- Joins one leg of a drone's landing skid to the underside of a level, 4 mm thick deck.
- Datum: the point where the leg's axis meets the deck's underside. The leg leans 23.7° from vertical.
- Leg: aluminium tube, 22 mm across with a 1.5 mm wall, cut square 30 mm down the axis. A 5.2 mm hole crosses it level, 49 mm down the axis.
- Deck: four countersunk M4 × 10 screws from above, 36 mm apart in the direction of the lean and 41 mm across it, centred on the datum.
- Hard landing: 390 N upward from the ground, acting 82 mm to the side of the datum.
- Mud, alkaline spray and daily hosing.
- 12,000 a year.

A leaning tube under a level deck needs a skewed flange on a round socket. At 12,000 a year that is a die casting in A380, drawn along the leg, with the bore, cross hole and threads drilled in a jig. Powder paint keeps the spray off.

The landing gives 390 N × 82 mm = 32 N m at the deck. Over screws 36 and 41 mm apart that pulls the worst one with at most 0.6 kN, which an M4 takes easily. The flange is 53 × 54 mm and 6 mm thick.

The tube enters by 32 mm, in a 22.25 mm bore, and a bolt through the cross hole keeps it in. The wall is 2.9 mm at the mouth and thickens upward, where the bending grows. Above the tube's end the casting is cored out from the top, so that the thick neck doesn't become a solid lump that shrinks and leaves pores.

The model, in build123d:

```python
"""Leg socket. z runs up the leg, and the flange lies level under the deck."""

from math import acos, cos, degrees, radians, tan
from build123d import *

CUT = Mode.SUBTRACT
SIDES = (1, -1)
CORE_DRAFT = 2
SKID_LEAN = 18.5
SKID_RAKE = 15
LEG_TILT = degrees(acos(cos(radians(SKID_LEAN)) * cos(radians(SKID_RAKE))))
SOCKET_LENGTH, SOCKET_DEPTH, SOCKET_BORE, SOCKET_BOLT = 62, 32, 22.25, 49
SOCKET_FLANGE = (53, 54, 6)
SOCKET_SCREWS = (18, 20.5)


def lean(height, draft):
    return abs(height) * tan(radians(draft))


def corners(half, about=(0, 0)):
    return [(about[0] + a * half[0], about[1] + b * half[1]) for a in SIDES for b in SIDES]


def outline(points, r=0):
    with BuildSketch() as sketch:
        Polygon(*points, align=None)
        if r:
            fillet(sketch.vertices(), r)
    return sketch.sketch


def turned(points):
    """A solid of revolution about z from (radius, z) points."""
    with BuildPart() as p:
        revolve(Plane.XZ * outline(points), Axis.Z)
    return p.part


def peg(d, z0, z1, draft=0):
    """A round boss or core pin, d across at z0 and narrowing toward z1."""
    return turned([(0, z0), (d / 2, z0), (d / 2 - lean(z1 - z0, draft), z1), (0, z1)])


def drilled(d, z0, z1):
    """A blind hole that ends in the drill's point."""
    return turned([(0, z0), (d / 2, z0), (d / 2, z1), (0, z1 + 0.3 * d * (1 if z1 > z0 else -1))])


ALONG_Y = Rot(-90, 0, 0)
SOCKET_TOP = Rot(0, LEG_TILT, 0)
bored = True

length, width, t = SOCKET_FLANGE
top = Plane(SOCKET_TOP)
with BuildPart() as p:
    for drop in (0, t):
        with BuildSketch(Plane(Pos(0, 0, -drop / cos(radians(LEG_TILT))) * SOCKET_TOP)):
            RectangleRounded(length - 2 * lean(drop, 3), width - 2 * lean(drop, 3), 12 - lean(drop, 3))
    loft()
    add(turned([(0, 12), (23, 12), (22, -13), (17, -28), (14.7, -42), (14, -SOCKET_LENGTH), (0, -SOCKET_LENGTH)]))
    split(bisect_by=top, keep=Keep.BOTTOM)
    add(turned([(0, 12), (19.5, 12), (18.3, -12), (13.5, -24), (6, -24), (5.6, -SOCKET_LENGTH + SOCKET_DEPTH), (0, -SOCKET_LENGTH + SOCKET_DEPTH)]), mode=CUT)
    for radii, blend in (((17, 14.7), 40), ((18.3, 13.5), 3)):
        fillet(p.edges().filter_by(GeomType.CIRCLE).filter_by(lambda e: round(e.radius, 2) in radii), blend)
    add(peg(SOCKET_BORE - 0.6, -SOCKET_LENGTH, SOCKET_DEPTH - SOCKET_LENGTH, CORE_DRAFT), mode=CUT)
    if bored:
        add(drilled(SOCKET_BORE, -SOCKET_LENGTH, SOCKET_DEPTH - SOCKET_LENGTH), mode=CUT)
        add(Pos(0, 0, -SOCKET_BOLT) * ALONG_Y * peg(5.2, -30, 30), mode=CUT)
        with Locations(*(SOCKET_TOP * Pos(*c) for c in corners(SOCKET_SCREWS))):
            add(drilled(4, 0, -t - 2), mode=CUT)

result = p.part
```
